Two rotor blades pull against each other through this piece, which crosses the hub of a helicopter's mast. Distances are from the mast's axis and the same on both sides.

- 20.5 to 30.5 mm: a polyurethane damper bush, 12 mm bore, in the hub.
- 32 to 42 and 47 to 57 mm: needle bearings for a 12 mm shaft, without inner rings. The blade grip turns on them by up to 20°, once a revolution.
- 58 to 67 mm: a thrust bearing, 10 mm bore.
- From 67 mm: a hardened washer, 22 mm across and 5 mm thick with a 6.4 mm hole, which must hold that bearing in.

Each blade pulls with 5.5 kN and bends the piece with 28 N m. The rotor turns at 1,250 rpm. Grips must come off for service. 150 pieces a year.

The needles run straight on the shaft, so its surface has to be hard and ground. Ready-ground, hardened shafting of 12 mm gives that without grinding in our shop. I cut it to 134 mm and turn only the ends.

At each end the shaft steps down to 10 mm for the thrust bearing. The step finishes at 57.5 mm, half a millimetre short of the bearing, so the race can't jam on it. The end is level with the bearing's outer face at 67 mm, and the washer covers both.

An M6 thread, 16 mm deep, takes the screw that holds the washer and lets the grip come off. Round that thread the neck has π/4 × (10² - 6²) = 50 mm², so 5.5 kN makes 109 MPa. In the 12 mm part, 28 N m gives 165 MPa in bending and the pull adds 49, which suits this steel.

The part in CadQuery (millimetres):

```python
"""Spindle."""

import cadquery as cq

PITCHES = {3: 0.5, 4: 0.7, 5: 0.8, 6: 1, 8: 1.25, 10: 1.5}
LEAD_IN = 0.5
SPINDLE_D = 12
GRIP_THRUST = (10, 24, 9)
GRIP_SHOULDER = 58
SPINDLE_HALF = GRIP_SHOULDER + GRIP_THRUST[2]


def tap(d, depth):
    """A blind thread, with its core hole three pitches deeper."""
    core, deep = d - PITCHES[d], depth + 3 * PITCHES[d]
    return (
        cq.Workplane("XZ")
        .polyline([
            (0, 0),
            (d / 2, 0),
            (d / 2, -depth),
            (core / 2, -depth),
            (core / 2, -deep),
            (0, -deep - 0.3 * core),
        ])
        .close()
        .revolve(360, (0, 0), (0, 1))
    )


def turned(outer):
    """A solid turned piece from its profile of (diameter, z)."""
    points = [(0, outer[0][1])] + [(d / 2, z) for d, z in outer] + [(0, outer[-1][1])]
    return cq.Workplane("XZ").polyline(points).close().revolve(360, (0, 0), (0, 1))


SPINDLE_END = [(SPINDLE_D, GRIP_SHOULDER - 1), (SPINDLE_D - 1, GRIP_SHOULDER - 0.5), (GRIP_THRUST[0], GRIP_SHOULDER - 0.5), (GRIP_THRUST[0], SPINDLE_HALF - LEAD_IN), (GRIP_THRUST[0] - 1, SPINDLE_HALF)]
SPINDLE_OUT, SPINDLE_THREAD = [(d, -z) for d, z in SPINDLE_END[::-1]] + SPINDLE_END, 16

thread = tap(6, SPINDLE_THREAD).translate((0, 0, SPINDLE_HALF))
spindle = turned(SPINDLE_OUT).cut(thread).cut(thread.mirror("XY"))

result = spindle
```
